Between a servo motor and a gearbox body sits this adapter, which also carries the input pinion's bearing. Measure z from the motor face along the motor axis. The motor has a 60 mm square flange, a 50 j6 pilot 3 mm high and four M5 screws on a 70 mm circle. A 28 mm clamp collar turns at z = 8.5 to 18.5; its M4 screw lies 9 mm off the axis at z = 13.5, its head swings within a 34 mm circle, and it is tightened from the side through a port that an M8 x 1 taper plug then closes. A 20 x 30 x 5 seal starts at z = 24.5, and a 35 mm bearing, 15.9 wide, at z = 30, loaded with 424 N by a pinion overhanging to z = 61.8. The gearbox body begins at z = 48 with a 54 mm bore and four M4 threads, each 25.5 and 16.3 mm off centre in a pinwheel. A bevel shaft 8 mm thick, 14.5 mm off the axis, ends at z = 51.5 and carries a 16 mm gear from z = 53.5 on. The joint must keep out hose spray, at up to 90 °C, and the mass should be low. We need 1,500 a year.

Low mass and modest load point to aluminium 6061-T6, milled from square bar and anodised 10 µm with the fits masked. The pilot recess is 50.03 mm wide and 7 mm deep. Behind it a 35 mm room clears the collar and, by 0.5 mm, the screw's head, and an M8 x 1 port in the side lines up with the clamp screw.

Seal and bearing go in from the gearbox side. The bearing stops on a shoulder at z = 30 and a circlip groove holds it from behind. A 53.99 mm spigot centres the adapter and carries an O-ring groove 1.15 mm deep. Inside, the spigot is bored to 48 mm down to z = 50.6, which leaves 0.9 mm to the end of the bevel shaft.

The motor's threads take the corners, so the M4 screws sit beside them, with heads sunk in counterbores 6.5 mm deep. These leave only 0.8 mm of wall to the outside, which I accept because the heads bear on the floor.

The model, in CadQuery:

```python
"""Motor adapter."""

import cadquery as cq

FRAME, CORNER, EDGE = 60, 3.5, 0.4  # square section, its corner chamfers, broken edges
PILOT, BOLT_CIRCLE = 50, 70
HALF = FRAME / 2
SLIP = 0.01
INPUT_BEARING = (15, 35, 15.9)  # 3202: its two rows bear 21 apart and carry the overhung pinion without the motor
INPUT_SEAL = (20, 30, 5)
BORE_CLIP = (37, 3.4, 5.4, 2.5, 7, 1.5)  # DIN 472 35: groove, back, lug, hole, gap, thickness
BORE_SLOT = 1.6
GLAND_W = 2
GLAND_DEPTH = 1.15
SIDE_PLUG = 8
PLUG_PITCH = 1
ACCESS_DEPTH = 20.5
PORT_CHAMFER = 0.5
SCREW_HOLE = 4.5
SCREW_HEAD_HOLE = 7.4
ADAPTER_L, RECESS_DEPTH, MOTOR_PILOT = 48, 7, PILOT + 0.03
MOTOR_THREAD, MOTOR_THREAD_L = 5, 10
PINWHEEL, ADAPTER_SCREW_SEAT = (25.5, 16.3), 6.5
CLAMP_ROOM, CLAMP_ROOM_END, WALL_HOLE = 35, 23, 25  # the room's diameter, the z of its far wall, and the diameter of the hole through that wall
INPUT_SEAL_AT, INPUT_BEARING_AT, INPUT_SEAT_END = 24.5, 30, 50.6
INPUT_CLIP_AT = INPUT_BEARING_AT + INPUT_BEARING[2]
MOUTH, ADAPTER_SPIGOT_L, ADAPTER_SPIGOT_BORE = 54, 6, 48
ADAPTER_RING_AT = ADAPTER_L + ADAPTER_SPIGOT_L / 2
COLLAR_AT = 8.5
COLLAR_END = 18.5
CLAMP_OFFSET = 9
CLAMP_AT = (COLLAR_AT + COLLAR_END) / 2
POINT = 0.3  # length of a drill's point, in diameters


def turned(*corners):
    """A solid about z, from the (diameter, z) corners of its outline."""
    outline = dict.fromkeys([(0, corners[0][1]), *corners, (0, corners[-1][1])])
    return (
        cq.Workplane("XZ")
        .polyline([(d / 2, z) for d, z in outline])
        .close()
        .revolve(360, (0, 0, 0), (0, 1, 0))
    )


def ring(bore, outside, width, at=0):
    return cq.Workplane("XY", origin=(0, 0, at)).circle(outside / 2).circle(bore / 2).extrude(width)


def tapped(d, pitch, length):
    return turned((d, 0), (d, length), (d - pitch, length), (d - pitch, length + 2 * pitch), (0, length + 2 * pitch + POINT * (d - pitch)))


def pinwheel():
    x, y = PINWHEEL
    return cq.Workplane("XY").pushPoints([(x, y), (-y, x), (-x, -y), (y, -x)])


def port(d, depth):
    """A plug's port along -z, with its countersink, and drilled on past its thread."""
    core, end = d - PLUG_PITCH, -depth - 1.5 * PLUG_PITCH
    return turned((core, end), (core, -depth), (d, -depth), (d, -PORT_CHAMFER), (d + 2 * PORT_CHAMFER, 0))


seat, spigot, end = INPUT_BEARING[1], MOUTH - SLIP, ADAPTER_L + ADAPTER_SPIGOT_L

bore = turned(
    (MOTOR_PILOT + 2 * EDGE, 0), (MOTOR_PILOT, EDGE), (MOTOR_PILOT, RECESS_DEPTH), (CLAMP_ROOM + 2 * EDGE, RECESS_DEPTH),
    (CLAMP_ROOM, RECESS_DEPTH + EDGE), (CLAMP_ROOM, CLAMP_ROOM_END), (WALL_HOLE, CLAMP_ROOM_END), (WALL_HOLE, INPUT_SEAL_AT),
    (INPUT_SEAL[1], INPUT_SEAL_AT), (INPUT_SEAL[1], INPUT_BEARING_AT - EDGE), (INPUT_SEAL[1] + 2 * EDGE, INPUT_BEARING_AT),
    (seat, INPUT_BEARING_AT), (seat, INPUT_SEAT_END - EDGE), (seat + 2 * EDGE, INPUT_SEAT_END),
    (ADAPTER_SPIGOT_BORE, INPUT_SEAT_END), (ADAPTER_SPIGOT_BORE, end),
)

thread = tapped(MOTOR_THREAD, 0.8, MOTOR_THREAD_L).val()
motor_threads = (
    cq.Workplane("XY")
    .polarArray(BOLT_CIRCLE / 2, 45, 360, 4)
    .eachpoint(lambda location: thread.moved(location))
)

access_port = (
    port(SIDE_PLUG, ACCESS_DEPTH)
    .rotate((0, 0, 0), (1, 0, 0), -90)
    .translate((-CLAMP_OFFSET, HALF, CLAMP_AT))
)

adapter = (
    cq.Workplane("XY")
    .rect(FRAME, FRAME)
    .extrude(ADAPTER_L)
    .edges("|Z")
    .chamfer(CORNER)
    .faces("<Z or >Z")
    .edges()
    .chamfer(EDGE)
    .union(turned((spigot, ADAPTER_L), (spigot, end - EDGE), (spigot - 2 * EDGE, end)))
    .cut(ring(MOUTH - 2 * GLAND_DEPTH, MOUTH, GLAND_W, ADAPTER_RING_AT - GLAND_W / 2))
    .cut(bore)
    .cut(ring(INPUT_SEAL[1], BORE_CLIP[0], BORE_SLOT, INPUT_CLIP_AT))
    .cut(motor_threads)
    .cut(pinwheel().circle(SCREW_HOLE / 2).extrude(ADAPTER_L))
    .cut(pinwheel().circle(SCREW_HEAD_HOLE / 2).extrude(ADAPTER_SCREW_SEAT))
    .cut(access_port)
)

result = adapter
```
